Behind a hanging robot's drive plate two arm hubs swing in the open, and hands must be kept off them from the rear. Take the middle between the two shoulder axes as the datum, x across and v up. The cover lies against one flat plane formed by two pieces: a 24 mm wide upright rib on the centre line, which ends below at v = -85 and has M5 threads at v = 25 and -70, and a mounting block 277 mm wide, from v = 114.5 to 138.5, with M5 threads at x = ±87.5, v = 126.5. The arms' rear faces pass 28 mm in front of this plane. The motor housing further forward is 396 mm wide and spans v = -95 to 113; don't stand out beyond it at the sides or below. A service pin of 8 mm must pass at x = ±185, v = 0 with the cover on. Loads are a leaning hand and a damp cloth. 100 a year.

A flat guard on four screws at 100 a year is a laser-cut blank with one bend, so no tool is needed. I take 2 mm 5052, which bends without cracking, and powder coat it.

The sheet is 392 mm wide and starts at v = -93, so it stays 2 mm inside the housing's outline at both sides and below. Its main part ends at v = 111. From there a tab 260 mm wide rises to v = 135 behind the mounting block and takes the two upper screws; the other two go into the rib.

The long lower edge would be floppy and sharp to the hand, so it is bent forward into an 18 mm flange. That reaches 16 mm in front of the seating plane and leaves 12 mm to the arms, and it passes 6 mm beneath the rib. The sides, the tab and the flange's own rim are still cut edges, and left square they would cut a hand that wipes along them. So all cut edges are brushed to a radius of 0.3 mm in the flat, ahead of bending and powder; the program draws them square, so the order must say it. The two holes for the service pin are 10 mm, so that the cover never guides the pin.

The part in CadQuery (millimetres):

```python
"""Rear cover."""

import cadquery as cq

shoulder_x = 100
LEFT, RIGHT = SIDES = (-1, 1)
clearance = {3: 3.2, 4: 4.5, 5: 5.5, 6: 6.6, 8: 9}
zero_along = 85
zero_access = 10
cover_width, cover_top, cover_bottom = 396, 113, -95
sheet_t, bend_r = 2, 2  # all cut edges are brushed to a radius of 0.3 in the flat, before bending and powder; drawn square
mount_t = 24
mount_v = cover_top + 1.5  # the mounting block's underside; the motor housing slides on beneath it
gusset_rear_screws_v = (25, -70)
rear_cover_inset, rear_flange, rear_corner = 2, 18, 5
rear_tab_half, rear_tab_v, rear_tab_screw_x = 130, 135, 87.5  # the rear cover's top is screwed to the mounting block's rear edge
rear_tab_screws = [(s * rear_tab_screw_x, mount_v + mount_t / 2) for s in SIDES]
rear_screws = [(0, v) for v in gusset_rear_screws_v] + rear_tab_screws
zero_holes = [(s * (shoulder_x + zero_along), 0) for s in SIDES]


def bore(points, diameter, depth):
    return cq.Workplane("XY").pushPoints(points).circle(diameter / 2).extrude(-depth)


rear_half, rear_top, rear_bottom = cover_width / 2 - rear_cover_inset, cover_top - rear_cover_inset, cover_bottom + rear_cover_inset


def rear_outline(bottom):
    half = [(rear_half, bottom), (rear_half, rear_top), (rear_tab_half, rear_top), (rear_tab_half, rear_tab_v)]
    return half + [(-x, y) for x, y in half[::-1]]


section = [
    (-sheet_t, rear_tab_v),
    (-sheet_t, rear_bottom),
    (rear_flange - sheet_t, rear_bottom),
    (rear_flange - sheet_t, rear_bottom + sheet_t),
    (0, rear_bottom + sheet_t),
    (0, rear_tab_v),
]
blank = (
    cq.Workplane("XY", origin=(0, 0, -rear_flange))
    .polyline(rear_outline(rear_bottom))
    .close()
    .extrude(2 * rear_flange)
    .edges("|Z and (not <Y)")
    .fillet(rear_corner)
)
cover = (
    cq.Workplane("ZY", origin=(rear_half, 0, 0))
    .polyline(section)
    .close()
    .extrude(2 * rear_half)
    .edges(cq.selectors.NearestToPointSelector((0, rear_bottom, -sheet_t)))
    .fillet(bend_r + sheet_t)
    .edges(cq.selectors.NearestToPointSelector((0, rear_bottom + sheet_t, 0)))
    .fillet(bend_r)
    .intersect(blank)
    .cut(bore(rear_screws, clearance[5], sheet_t))
    .cut(bore(zero_holes, zero_access, sheet_t))
)

result = cover
```
